A frameless glass panel, 10 mm thick, needs a foot that grips it through rubber and carries two roller carriages. Heights count from the foot's lower edge. The rubber takes 2 mm on each side of the glass, from 36 to 58 mm up. The carriages, 13.8 mm wide, seat at 27 mm against a flange 9.4 mm wide and 2 mm thick, over whose edges a towing block also hooks. Tapping screws of 3.9 mm hold them, 85 and 175 mm from each end. An end cover is held by one 4.2 mm tapping screw at 32.7 mm. The next panel runs 19 mm away, centre to centre, and must clear by 1.5 mm. Each carriage brings 450 N, and wind pushes the foot with 345 N. Length 815 mm, outdoors, 20,000 a year.

Everything has to fit in 17 mm, which leaves 2 mm to the neighbour. The glass and its rubber take 14 mm, so the jaws are 1.5 mm thick at the web. Squeezed rubber springs them apart, so they thin to 1.1 mm at the tips on the outside, and the glazed foot keeps its width.

Below the 2 mm web, skirts of 1.3 mm hide the carriages with 0.3 mm of play on each side. The flange hangs from the web on a neck that holds the screw port, 3.5 mm in diameter. The port opens upward, under the rubber. That keeps the die free of a mandrel and leaves about 4 mm of solid metal for the carriage screws, whose pilots are 3.1 mm.

It is extruded in 6063, sawn, drilled and powder coated.

The model, in FreeCAD:

```python
"""H profile."""

import FreeCAD as App
import Part
from FreeCAD import Vector

PANEL_W = 820
PORT_D, PORT_WALL, PORT_MOUTH = 3.5, 1.5, 1.8  # screw ports for ST4.2
PROFILE_W = 17
PROFILE_H = 58
SKIRT_T, JAW_T, WEB_Z, WEB_T = 1.3, 1.5, 34, 2
JAW_TAPER = 0.4  # the gasket springs the jaws apart by this much, so a glazed profile keeps its width and passes its neighbour
SEAT_Z, FLANGE_W, FLANGE_T, PORT_Z, PILOT_D = 27, 9.4, 2, 32.7, 3.1
COVER_T = 2.5
PROFILE_L = PANEL_W - 2 * COVER_T
HOUSING_END = -70
CARRIAGE_INSET = 60
CARRIAGE_X = CARRIAGE_INSET - HOUSING_END  # from the profile's end to the pivot
CARRIAGE_SCREW_X = 45


def symmetric(*half):
    """The corners of an outline, from those of its right half."""
    return [*half, *[(-u, v) for u, v in reversed(half) if u]]


out, neck = PROFILE_W / 2, PORT_D / 2 + PORT_WALL
end = -PROFILE_L / 2

corners = [
    Vector(end, u, v)
    for u, v in symmetric((FLANGE_W / 2, SEAT_Z), (FLANGE_W / 2, SEAT_Z + FLANGE_T), (neck, SEAT_Z + FLANGE_T), (neck, WEB_Z),
                          (out - SKIRT_T, WEB_Z), (out - SKIRT_T, 1.5), (out - 0.6, 0), (out, 0), (out, WEB_Z + WEB_T),
                          (out - JAW_TAPER, PROFILE_H), (out - JAW_T, PROFILE_H), (out - JAW_T, WEB_Z + WEB_T))
]
profile = Part.Face(Part.makePolygon(corners + corners[:1])).extrude(Vector(PROFILE_L, 0, 0))
profile = profile.makeFillet(0.5, [
    e for e in profile.Edges
    if e.BoundBox.XLength > 1 and round(e.CenterOfMass.z, 4) in (WEB_Z, PROFILE_H)
])

port = Part.makeCylinder(PORT_D / 2, PROFILE_L, Vector(end, 0, PORT_Z), Vector(1, 0, 0))
mouth = Part.makeBox(PROFILE_L, PORT_MOUTH, 2 * neck, Vector(end, -PORT_MOUTH / 2, PORT_Z))
profile = profile.cut(port).cut(mouth)  # open under the gasket, so the flange stays whole for the screws

pivot_x = PROFILE_L / 2 - CARRIAGE_X
pilots = [
    Part.makeCylinder(PILOT_D / 2, WEB_Z + WEB_T - SEAT_Z, Vector(x + dx, 0, SEAT_Z))
    for x in (-pivot_x, pivot_x) for dx in (-CARRIAGE_SCREW_X, CARRIAGE_SCREW_X)
]
profile = profile.cut(pilots).removeSplitter()

result = profile
Part.show(result)
```
